Please design the mount between the lift's worm reducer and the chassis base plate.

Take the point on the base plate below the middle of the reducer's output shaft as datum; the shaft runs along x. The reducer's foot is 12 mm above the plate and has four M8 threads, 16 deep, at x ±35, y ±40. A shim, nominally 2 mm, lies on the base plate so that the reducer can be set to its shaft's height. The base plate is 4 mm thick and has 7.5 mm holes at x ±60, y ±48 for M6 x 16 screws, put in from below.

The reducer goes in together with its mount, from above. The lift's torque about x peaks at 170 Nm. A chain tray begins at y 62. One per robot, 60 a year.

The stack fixes the height: 12 mm less the 2 mm shim leaves a 10 mm plate. Aluminium 6061-T6 keeps it light, and it is laser-cut, then tapped and countersunk.

The reducer's M8 screws must be in before the unit is lowered, so their heads have to vanish into the underside. They are countersunk from below, 4.5 deep at the cone. The plate's own M6 threads take the screws that come up through the base. An M6 x 16 passes 4 of base and 2 of shim and fills the remaining 10.

At 170 Nm the M6 pairs, 96 mm apart, see 170 / 0.096 / 2 = 0.9 kN a screw. The M8 pairs, 80 apart, see 1.1 kN.

The outline is 140 x 116 mm, which ends 4 short of the chain tray. A 60 mm hole in the middle takes out about 76 g.

The model, in CadQuery:

```python
"""Gear foot. Its underside is z = 0; it lies on the shim, nominally 2 above the datum on the base plate."""

import cadquery as cq

CLEAR = {3: 3.4, 4: 4.5, 5: 5.5, 6: 6.6, 8: 9}
SINK = {4: 9, 8: 18}  # countersinks for ISO 10642
BASE_Z, BASE_T = 20, 4
BASE_TOP = BASE_Z + BASE_T
SHAFT_Z = 120
WORM_FOOT = 84
WORM_BOLTS = [(x, y) for x in (-35, 35) for y in (-40, 40)]
SHIM_T = 2  # chosen at assembly, so that the reducer does not bend its shaft
FOOT, FOOT_SCREWS = (140, 116, SHAFT_Z - WORM_FOOT - BASE_TOP - SHIM_T), [(x, y) for x in (-60, 60) for y in (-48, 48)]

result = (
    cq.Workplane("XY")
    .box(*FOOT, centered=(True, True, False))
    .edges("|Z")
    .fillet(8)
    .faces(">Z")
    .workplane(origin=(0, 0, 0))
    .hole(60)
    .pushPoints(FOOT_SCREWS)
    .hole(6)
    .faces("<Z")
    .workplane(origin=(0, 0, 0))
    .pushPoints(WORM_BOLTS)
    .cskHole(CLEAR[8], SINK[8], 90)
)
```
